We need 6,000,000 contact faces a year, twelve for each three-pole relay. Every pole has a moving contact with a face on both sides, which travels between two fixed ones.

Each face sits on a flat copper head 3.6 mm across; take that flat as the datum. Along one pole's line of travel, the four faces and the open gap share 2.0 mm between the copper surfaces. The gap needs 0.6 mm of that.

The moving contact swings on an arm, so it meets the fixed one tilted by up to 4°. It must still touch near the middle. The force is only about 0.22 N on the resting side and 0.34 N on the other.

Each pole carries and breaks 10 A at 30 V DC or 120 V AC, and has to last five million operations without load. The relay isn't sealed; cabinet air reaches 55 °C.

With only 0.22 N to press the faces together, an oxide film would spoil the contact. Copper grows one in air, so the face is silver. It starts as a slug of silver wire, which is spread, crowned and cold-welded to its copper by heading. That needs no solder.

The four faces share 2.0 - 0.6 = 1.4 mm, so each is 0.35 mm high at the centre. The flat back is 3.6 mm across and covers the whole copper head.

The front is domed by 0.12 mm, a radius of 13.6 mm, which leaves a rim 0.23 mm high. Two flat faces tilted by 4° would meet on their rims. Two domes touch about 13.6 x sin 2° = 0.5 mm from the middle, well inside the 1.8 mm radius. The dome is round about the axis, so the rivet may sit at any angle.

Wear under the 10 A load is still to be tested.

The model, in CadQuery:

```python
"""Contact tip. The crowned silver layer of a contact rivet, which leaves the header in one piece with its copper."""

import cadquery as cq

CONTACT_D = 3.6
FACING_T = 0.35
CROWN = 0.12

radius = (CONTACT_D ** 2 / 4 + CROWN ** 2) / (2 * CROWN)

tip = (
    cq.Workplane("XZ")
    .moveTo(0, 0)
    .lineTo(CONTACT_D / 2, 0)
    .lineTo(CONTACT_D / 2, FACING_T - CROWN)
    .radiusArc((0, FACING_T), -radius)
    .close()
    .revolve(360, (0, 0, 0), (0, 1, 0))
)

result = tip
```
